This body tilts in a robot's wrist fork and houses the last motor. Origin: wrist centre; x along the tool axis, y along the tilt axis. 150 a year.

- Tilt reducer at −y: output 44 diameter, face at y = −28, six M4 on 27, 4 mm dowel at x = −16. Its 62 mm housing reaches to y = −32.
- Journal at +y: flange seated at y = 37, four M4 on 50, with a hollow 39.6 spigot, 9 long, that brings in two leads.
- Motor on the x axis: 47 across its corners, from x = 39 to 133, leads out of its rear.
- Nose ahead: 74 diameter, seated at x = 130, 56 bore 9 deep, eight M4 on 65. The motor's flange starts 3 inside that bore.

The cheeks stand at y = ±38. A guard 103 high stands 78 behind the tilt axis, and the body tilts ±120°. Peak torque is 43 N m in tilt. Keep it light; spatter outside.

Everything inside is round and square to two crossing axes, so the body is milled from a 6061 block. At 150 a year that beats a cored casting which would need the same bores machined anyway.

The block is 74 wide, which leaves 1 mm to each cheek. A 50 mm bore takes the motor from the front. A 40 mm bore takes the journal from the side. The two break into each other behind the motor, and the leads pass there.

A web 8 thick carries the tilt output, in a recess 3 deep. At radius 13.5 the six M4 must hold 43 / 0.0135 = 3.2 kN by friction, within reach of class 12.9 screws.

In front, a spigot 2.5 long centres the nose and ends 0.5 short of the motor's flange, so the nose seats on the face alone. The rear is a barrel of 47 radius. Fully tilted, the flat side would clear even a square-cornered guard by almost 5 mm. The front part's long edges are bevelled by 8 to save weight.

CAD program (build123d, mm):

```python
"""Wrist body."""

import math
from collections import namedtuple
from build123d import *

def ring(count, pcd, start=0, centre=(0, 0)):
    """Spots evenly spaced on a bolt circle."""
    turns = [math.radians(start + 360 * k / count) for k in range(count)]
    return [(centre[0] + pcd / 2 * math.cos(t), centre[1] + pcd / 2 * math.sin(t)) for t in turns]


def grid(firsts, seconds):
    return [(p, q) for p in firsts for q in seconds]


def shifted(spots, by):
    return [(p + by[0], q + by[1]) for p, q in spots]


CENTRE = (0, 0)
LEAD_IN = 0.5  # chamfer of bores and spigots
PITCH = {3: 0.5, 4: 0.7, 5: 0.8, 6: 1, 8: 1.25, 10: 1.5, 12: 1.75, 14: 2, 25: 1.5, 30: 1.5, 33: 2, 36: 2, 50: 3}
CLEAR = {3: 3.4, 4: 4.5, 5: 5.5, 6: 6.6, 8: 9, 10: 11, 12: 13.5, 14: 15.5, 25: 25.5, 30: 30.5}
WRIST_DOWEL = (4, 8)
DOWEL_SLIDE = 1  # a dowel that only clocks lies in a slot so much longer than wide, which points at the recess or the other dowel
REGISTER = 3
TICK = 2  # width and depth of the zero marks; they line up with the lower arm upright, the forearm level and the wrist straight
Reducer = namedtuple("Reducer", "bought flange_d flange spigot_d spigot body_d body out_d out foot count pcd screw out_spots out_screw thread dowel dowel_spot bore bore_end grams")
J5_GEAR = Reducer("strain wave reducer, flat unit 17 with input shaft, 80 to 1, 22 N m", 79, 7, 62, 14, 30, 8, 44, -18, -2, 12, 71, 3, ring(6, 27, 30), 4, 10, WRIST_DOWEL, (-16, 0), 8, -2.5, (420, 170, 10))
J6_GEAR = Reducer("strain wave reducer, high torque unit 14, 50 to 1, 7 N m", 72, 5, 56, 17, 50, 5, 40, 9, -10, 8, 65, 4, ring(6, 16), 4, 8, WRIST_DOWEL, (15.5, 0), 18, -0.8, (340, 130, 38))
FORK_R = 50
NEAR_FLOOR = -46
BARREL_R, HAND_HALF, HAND_LENGTH, HAND_BEVEL, BEVEL_START = 47, 37, 130, 8, 48
HAND_WEB, CABLE_BORE, MOTOR_BORE, MOTOR_BORE_END = -20, 40, 50, 16
HAND_SPIGOT, HAND_SPIGOT_D = 2.5, J6_GEAR.spigot_d - 0.1  # a milled pilot wants more play than a turned one
HAND_VENT = (122, 0)  # a screw closes the J6 motor's room
TRUNNION_SPOTS = ring(4, 50, 45)
J6_SPOTS = ring(J6_GEAR.count, J6_GEAR.pcd, 22.5)


def point(axis, level, spot=CENTRE):
    p, q = spot
    return Vector({"X": (level, p, q), "Y": (p, level, q), "Z": (p, q, level)}[axis])


def on(axis, level, spot=CENTRE, way=1, turn=0):
    """The place whose z runs along an axis of the link."""
    return Location(Plane(point(axis, level, spot), x_dir=(0, 1, 0) if axis == "X" else (1, 0, 0), z_dir=point(axis, way))) * Rot(0, 0, turn)


def rod(axis, d, start, end, spots=(CENTRE,), mode=Mode.ADD):
    with Locations(*[on(axis, (start + end) / 2, spot) for spot in spots]):
        Cylinder(d / 2, abs(end - start), mode=mode)


def cone(axis, d_start, d_end, start, end, spots=(CENTRE,), mode=Mode.ADD):
    with Locations(*[on(axis, (start + end) / 2, spot, math.copysign(1, end - start)) for spot in spots]):
        Cone(d_start / 2, d_end / 2, abs(end - start), mode=mode)


def seat(axis, d, mouth, floor, spot=CENTRE):
    """A bore that centres something, with its lead-in."""
    rod(axis, d, mouth, floor, [spot], Mode.SUBTRACT)
    cone(axis, d + 2 * LEAD_IN, d, mouth, mouth + math.copysign(LEAD_IN, floor - mouth), [spot], Mode.SUBTRACT)


def spigot(axis, d, root, tip, spot=CENTRE):
    edge = tip - math.copysign(LEAD_IN, tip - root)
    rod(axis, d, root, edge, [spot])
    cone(axis, d, d - 2 * LEAD_IN, edge, tip, [spot])


def side(y):
    """The sketch plane at y, with x to the right and z up."""
    return Plane.XZ.offset(-y)


def outline(corners, plane=Plane.XY):
    """A polygon; a corner's third number rounds it."""
    with BuildSketch(plane) as sketch:
        Polygon(*[corner[:2] for corner in corners], align=None)
        for corner in corners:
            if len(corner) > 2:
                fillet(sketch.vertices().sort_by_distance((*corner[:2], 0))[0], corner[2])
    return sketch.sketch


Holes = namedtuple("Holes", "kind d axis start end spots through")


def drilled(d, axis, start, end, spots):
    return Holes("drill", d, axis, start, end, spots, True)


def sunk(d, axis, start, end, spots):
    """A counterbore or spot face."""
    return Holes("sink", d, axis, start, end, spots, False)


def tapped(d, axis, start, end, spots, through=False):
    return Holes("tap", d, axis, start, end, spots, through)


def core_size(d, kind="tap"):
    """The drill that goes before a tap or a reamer."""
    return round(d - (PITCH[d] if kind == "tap" else 0.2) + 0.01, 1)


def core_depth(holes):
    return abs(holes.end - holes.start) + (2.5 * PITCH[holes.d] if holes.kind == "tap" else 1)


def cut(*groups):
    for holes in groups:
        rod(holes.axis, holes.d, holes.start, holes.end, holes.spots, Mode.SUBTRACT)
        if holes.kind in ("tap", "ream") and not holes.through:
            floor = holes.start + math.copysign(core_depth(holes), holes.end - holes.start)
            rod(holes.axis, core_size(holes.d, holes.kind), holes.end, floor, holes.spots, Mode.SUBTRACT)


Tick = namedtuple("Tick", "axis face way line")


def scribe(*ticks):
    for tick in ticks:
        first, last = (point(tick.axis, tick.face, spot) for spot in tick.line)
        with BuildSketch(Plane((first + last) / 2, x_dir=last - first, z_dir=point(tick.axis, tick.way))) as slot:
            SlotCenterToCenter((last - first).length, TICK)
        extrude(slot.sketch, TICK, mode=Mode.SUBTRACT)


DowelSlot = namedtuple("DowelSlot", "d axis start end spot pivot slide", defaults=[DOWEL_SLIDE])


def hub_slot(gear, axis, face, centre=CENTRE, way=-1, slide=DOWEL_SLIDE):
    """In the link, for the dowel of a reducer's output; way points into the metal."""
    d, length = gear.dowel
    return DowelSlot(d, axis, face, face + way * (length / 2 + 1), *shifted([gear.dowel_spot], centre), centre, slide)


def slot_outline(slot):
    at, pivot = (point(slot.axis, slot.start, spot) for spot in (slot.spot, slot.pivot))
    with BuildSketch(Plane(at, x_dir=pivot - at, z_dir=point(slot.axis, slot.end - slot.start))) as sketch:
        SlotCenterToCenter(slot.slide, slot.d)
    return sketch.sketch


def cut_slots(*slots):
    for slot in slots:
        extrude(slot_outline(slot), abs(slot.end - slot.start), mode=Mode.SUBTRACT)


J5_OUT_Y = NEAR_FLOOR - J5_GEAR.out
HAND_HOLES = [drilled(CLEAR[4], "Y", J5_OUT_Y, HAND_WEB, J5_GEAR.out_spots), tapped(4, "Y", HAND_HALF, HAND_HALF - 10, TRUNNION_SPOTS),
              tapped(4, "X", HAND_LENGTH, HAND_LENGTH - 13, J6_SPOTS), sunk(MOTOR_BORE, "X", HAND_LENGTH + HAND_SPIGOT, MOTOR_BORE_END, [CENTRE]),
              tapped(4, "Z", HAND_HALF, MOTOR_BORE / 2 - 1, [HAND_VENT], True)]
HAND_SLOT = hub_slot(J5_GEAR, "Y", J5_OUT_Y, way=1)
HAND_TICK = Tick("Y", -HAND_HALF, 1, grid([BARREL_R, FORK_R + 8], [0]))
J5_ROOM = J5_GEAR.spigot_d + 3


def hand_outline(length):
    with BuildSketch(side(0)) as sketch:
        Circle(BARREL_R)
        Rectangle(length, 2 * HAND_HALF, align=(Align.MIN, Align.CENTER))
        fillet([v for v in sketch.vertices() if 0 < v.X < BARREL_R], 20)
    return sketch.sketch


with BuildPart() as body:
    extrude(hand_outline(HAND_LENGTH), HAND_HALF, both=True)
    for y, z in grid([-1, 1], [-1, 1]):  # bevels, which run out before the barrel
        edge, depth = z * (HAND_HALF + 1), HAND_BEVEL + 1
        extrude(outline([(y * HAND_HALF, edge - z * depth), (y * HAND_HALF, edge), (y * (HAND_HALF - depth), edge)], Plane.YZ.offset(BEVEL_START)), HAND_LENGTH, dir=(1, 0, 0), mode=Mode.SUBTRACT)
        cone("Y", 2 * depth, 0, y * HAND_HALF, y * (HAND_HALF - depth), [(BEVEL_START, edge)], Mode.SUBTRACT)
    spigot("X", HAND_SPIGOT_D, HAND_LENGTH, HAND_LENGTH + HAND_SPIGOT)
    rod("Y", J5_ROOM, -HAND_HALF, J5_OUT_Y - REGISTER, mode=Mode.SUBTRACT)
    seat("Y", J5_GEAR.out_d, J5_OUT_Y - REGISTER, J5_OUT_Y)
    seat("Y", CABLE_BORE, HAND_HALF, HAND_WEB)
    cut(*HAND_HOLES)
    cut_slots(HAND_SLOT)
    scribe(HAND_TICK)

result = body.part
```
